Two covers of a lifting roller bed meet over this cross member, which also stiffens the bed's sides near its lifting points.

Interfaces, with heights measured down from the covers' underside:
- The sides' inner faces are 890 mm apart.
- Beside each side lies a flat, 40 mm wide, whose top is 137 mm down. The member stands on it.
- The covers leave a 2 mm gap over the member's centre line. Each wants at least 8 mm of flat to rest on.
- A belt trough, 104 mm wide and 102 mm deep, passes through, centred 314 mm to one side of the bed's middle.

Loads: at each side a lift roller pushes up with at most 8.3 kN, 25 mm inboard of the side's web. This tries to roll the sides over, and the member must resist it. A fitter may also step on the seam.

240 a year.

Each lift roller twists its side with 8.3 kN × 25 mm = 0.21 kN·m. A deep member between the sides turns both twists against each other, so I use the whole 137 mm.

It is a channel folded from laser-cut 5 mm S235 and welded in. Its top flange is 40 mm wide and centred under the seam. One cover rests on 19 mm of it, the other on the 9 mm between the seam and the bend. The 35 mm foot stands on the flats, above the bends of the sides, so the corners need no relief.

The trough decides the weak place. Its notch is 105 mm wide and 102 mm deep with rounded corners, and leaves a strip 35 mm deep: web and foot, with a section modulus of about 1,500 mm³. If the whole twist went through that strip alone, it would see about 140 MPa, under the 235 MPa yield. The foot flange gives that margin; a bare 35 × 5 mm strip would have 1,020 mm³ and about 200 MPa.

CAD program (build123d, mm):

```python
"""Seam member."""

from build123d import *

BASE_TOP = 195
HEAVY_T = 8
EDGE = 1
CRANK = 40  # half the stroke
BLOCK_H = 57.2
SHAFT_Z = BASE_TOP + HEAVY_T + BLOCK_H
CAM_D = 52
BRACKET_H = 50
RUNNER_T = 12
RUNNER_Z = SHAFT_Z + CRANK + CAM_D / 2
SIDE_X, SIDE_H, SIDE_T, SIDE_R = 450, 150, 5, 5
SIDE_Z = RUNNER_Z + RUNNER_T + BRACKET_H
DECK_Z = SIDE_Z + SIDE_H
INSIDE_X = SIDE_X - SIDE_T
DOUBLER_T = 8
DOUBLER_Z = SIDE_Z + SIDE_T + DOUBLER_T
MEMBER_H, MEMBER_FLANGE, MEMBER_FOOT = DECK_Z - DOUBLER_Z, 40, 35  # cross members under the cover seams; they stand on the flats and take the cam rollers' offset
TRACK = 800
TREAD_W = 60
WHEEL_X = (TRACK - TREAD_W) / 2
PULLEY_FACE = 39
PULLEY_FLANGE_T = 1.5
PULLEY_HUB_L = 14
PULLEY_W = PULLEY_FACE + 2 * PULLEY_FLANGE_T
BELT_MID_X = WHEEL_X - PULLEY_HUB_L - PULLEY_W  # between the two rows of each pulley, whose hub lies against the wheel
LANE_W = 104
TROUGH_T = 3
TROUGH_R = 3
TROUGH_DROP = 102
MEMBER_LINE = [(y - MEMBER_FLANGE / 2, z - SIDE_T / 2) for y, z in ((MEMBER_FOOT, SIDE_T - MEMBER_H), (SIDE_T / 2, SIDE_T - MEMBER_H), (SIDE_T / 2, 0), (MEMBER_FLANGE, 0))]


def folded(line, t, r):
    """Section of a sheet t thick along a middle line with square corners, bent to the inside radius r."""
    points = [Vector(p) for p in line]
    normals = [(b - a).normalized().rotate(Axis.Z, 90) for a, b in zip(points, points[1:])]
    shifts = [normals[0], *(a + b for a, b in zip(normals, normals[1:])), normals[-1]]
    left, right = ([p + n * (s * t / 2) for p, n in zip(points, shifts)] for s in (1, -1))
    with BuildSketch(mode=Mode.PRIVATE) as section:
        with BuildLine():
            Polyline(*right, *left[::-1], close=True)
        make_face()
        for k in range(1, len(points) - 1):
            inner, outer = (left, right) if normals[k - 1].cross(normals[k]).Z > 0 else (right, left)
            fillet(section.vertices().sort_by_distance(inner[k])[0], r)
            fillet(section.vertices().sort_by_distance(outer[k])[0], r + t)
    return section.sketch


with BuildPart() as member:
    extrude(Plane.YZ * folded(MEMBER_LINE, SIDE_T, SIDE_R), amount=INSIDE_X, both=True)
    with BuildSketch(Plane.XZ):  # the belt trough lies in this notch
        with Locations((BELT_MID_X, 0)):
            RectangleRounded(LANE_W + EDGE, 2 * TROUGH_DROP, TROUGH_R + TROUGH_T)
    extrude(amount=MEMBER_FLANGE, both=True, mode=Mode.SUBTRACT)

result = member.part
```
